A gripper's piston must stand off from the end of its rod and stay in line with it about the axis. The piston offers an oblong seat, 15 x 17 mm with R4 corners and 2.5 mm deep; the rod's end face stands 5.44 mm from that seat's floor. The rod is 13.96 mm in diameter, with two flats 11.97 mm across and 4 mm long, parallel to the seat's 17 mm sides, and 69 mm² of end face. An M8 screw on the axis clamps all three with 15.6 kN, and its tightening torque must not turn the piston. The yearly need is 1,500, for greased service in compressed air.

The piece passes 15.6 kN from a small rod end into a softer piston. The rod's end offers about 69 mm², so the pressure there is 226 MPa; C45 steel takes it. On the piston's side the full section bears on some 167 mm² inside its chamfer, which brings it down to 93 MPa.

One straight oblong, 14.97 x 16.97 mm and 8.94 mm long, does the whole job. Its outline keys into the piston with 0.03 mm of play. A 12 x 14 mm socket, 3.5 mm deep, takes the rod's flats and leaves 1.5 mm of wall. The socket is shallower than the flats are long, so the rod seats on its floor and not on the run-outs.

Outline and socket are milled from flat bar in one set-up, which keeps the two keys in line. An 8.5 mm hole clears the screw, and small chamfers lead both fits in. The piece is tumbled and blackened.

CAD program (CadQuery, mm):

```python
"""Spacer."""

from math import radians, tan
import cadquery as cq

SMALL_LEAD = 0.3
TONGUE_Z = 37
FLOOR_Z = 5
ROD = 14
STROKE = 13
WEDGE_ANGLE = 42                                    # the rod's far end is a wedge that drives the jaws; its flanks to the axis
TRAVEL = STROKE / tan(radians(WEDGE_ANGLE))
ROD_END_Z = 25.5
FLATS = 12
PISTON_HEIGHT = TONGUE_Z - TRAVEL - FLOOR_Z         # the cylinder's two ends stop the stroke
PISTON_TOP_Z = FLOOR_Z + PISTON_HEIGHT
SCREW_HOLE = 8.5
SPACER, SPACER_R, SPACER_SUNK = (15, 17), 4, 2.5    # oblong, like its socket for the rod: it clocks the piston to the rod
SOCKET_R, SOCKET_DEPTH, KEY_PLAY = 2.5, 3.5, 0.03
SPACER_Z = PISTON_TOP_Z - SPACER_SUNK
SPACER_LENGTH = ROD_END_Z + SOCKET_DEPTH - SPACER_Z


def oblong(length, width, r, grow=0):
    return cq.Sketch().rect(length + 2 * grow, width + 2 * grow).vertices().fillet(r + grow)


result = (
    cq.Workplane("XY")
    .placeSketch(oblong(*SPACER, SPACER_R, -KEY_PLAY / 2))
    .extrude(SPACER_LENGTH)
    # A seat on the rod's axis that locates and clocks, with a 45 degree lead-in.
    .faces(">Z")
    .workplane(origin=(0, 0, 0))
    .placeSketch(oblong(FLATS, ROD, SOCKET_R))
    .cutBlind(-SOCKET_DEPTH)
    .faces("<Z or >Z")
    .edges()
    .chamfer(SMALL_LEAD)
    .faces(">Z")
    .workplane(origin=(0, 0, 0))
    .hole(SCREW_HOLE)
)
```
